- Fixed half of a hinge on a sheet steel control cabinet. Two carry the door, 440 apart in height.
- Datum: hinge pin's axis. x points away from the cabinet's side wall, y toward the front.
- Side wall: 2 mm sheet, outer face at x = -17, ending at y = 0.
- The closed door's folded lip lies at x = -14 to -12 and reaches back to y = -6. It swings out to the front.
- Pin: 8 diameter, 16 long, fixed in this piece. The door's own eye, 18 across and 6 thick, rests on top and turns on the pin.
- Door: 5 kg, 520 wide. Someone may lean on its far edge with 200 N.
- The door should lift off. Indoors, painted. 40 a year.

The door's lip stands between the pin and the front of the wall, so the lug has to reach round behind it. I weld its foot to the wall from y = -36 to -20 and bring an arm forward to an eye at the pin. The arm's front edge slopes, and passes the lip with 3 mm to spare; the lip swings away from it.

It is cut by laser from 6 mm S235. The eye is 18 mm across, like the one that rests on it, which leaves 5 mm of metal round the pin. The pin sticks out 10 mm above the lug, so it passes the door's 6 mm eye and the door lifts off.

If one lug takes the whole 250 N downward, 17 mm from the wall, the 16 x 6 mm foot bends at 250 x 17 / 96 = 44 MPa. The pin also stands 28 mm in front of the foot's middle, which twists it at about 47 MPa in shear. With the door open, the load on its far edge also pulls the upper lug outward with about 270 N, which adds some 30 MPa of bending; S235 takes all three. The hole is reamed after welding, with both lugs in line, because heat moves the thin wall.

CAD program (OpenSCAD, mm):

```openscad
// Hinge lug. From the hinge pin's axis, x points away from the cabinet's side
// wall and y toward the front; z points down, and z = 0 is the upper face, on
// which the door's eye rests. It is welded to the cabinet's wall, behind the
// door's lip.

$fn = 96;

HINGE_OUT = 17;
HINGE_EYE = 18;
HINGE_T = 6;
HINGE_PIN = 8;
HINGE_FOOT = [-36, -20];

eye = HINGE_EYE / 2;
back = HINGE_FOOT[0];
front = HINGE_FOOT[1];

linear_extrude(height = HINGE_T)
    difference() {
        union() {
            circle(r = eye);
            polygon([
                [-HINGE_OUT, front],
                [-HINGE_OUT, back],
                [eye, -eye],
                [eye, 0],
                [-eye / 2, 0]
            ]);
        }
        circle(d = HINGE_PIN);
    }
```
